Behind the battery case of a robot car, this piece holds the case against sliding back or sideways, yet lets pupils lift it over and out. It lies on a seat bar 70 mm wide that runs from y 83.5 to 97 (mm behind the axle), and is fixed by two M2.5 screws at (±23.5, 92.45) with heads 2.1 high. The case stands on the same bar: 64 wide, corners of 2 mm radius, rear face at y 87.5, weight 1.2 N. It can be lifted 6 mm at most. Yearly need: 2,000, without moulds.

Height decides this piece. The case rises only 6 mm and must pass over the stop and its screw heads, so the stop can be at most 3.9 mm thick. One layer of 3.5 mm acrylic gives 5.6 mm with the heads.

The outline follows the seat bar. The case's own shape, enlarged by 0.4 mm all round, is cut out of its front edge. What remains is a bar 9.1 mm deep behind the case and a lug 2.6 mm wide and 4.4 mm long at each side, so a single piece stops the case in both directions.

Laser cutting makes the shape without a tool. The lugs are slender, but they only steady a 1.2 N case.

The part in build123d (millimetres):

```python
"""Rear stop."""

from build123d import *

SIDES = (1, -1)  # left, right
M25_HOLE = 2.7
SHEET = 3.5  # every acrylic piece
DECK_CORNER = 3
CASE_L = 68
CASE_W = 64
CASE_FRONT = 19.5
CASE_CORNER, CASE_PLAY = 2, 0.4
REAR_BAR = (70, 83.5, 97)
REAR_STOP_X = 23.5
REAR_STOP_Y = (REAR_BAR[2] + CASE_FRONT + CASE_L + CASE_PLAY) / 2
CUT = Mode.SUBTRACT


def holes(d, at):
    """Round holes in the open sketch."""
    with Locations(*at):
        Circle(d / 2, mode=CUT)


def strip(width, y0, y1, corner):
    """A rounded bar across the middle of the open sketch."""
    with Locations((0, (y0 + y1) / 2)):
        RectangleRounded(width, y1 - y0, corner)


def pair(x, y):
    return [(side * x, y) for side in SIDES]


with BuildPart() as stop:
    with BuildSketch():
        strip(*REAR_BAR, DECK_CORNER)
        strip(REAR_BAR[0], REAR_BAR[1], REAR_STOP_Y, 1)
        with Locations((0, CASE_FRONT + CASE_L / 2)):
            RectangleRounded(CASE_W + 2 * CASE_PLAY, CASE_L + 2 * CASE_PLAY, CASE_CORNER, mode=CUT)  # leaves a lug on each side of the case
        holes(M25_HOLE, pair(REAR_STOP_X, REAR_STOP_Y))
    extrude(amount=SHEET)

result = stop.part
```
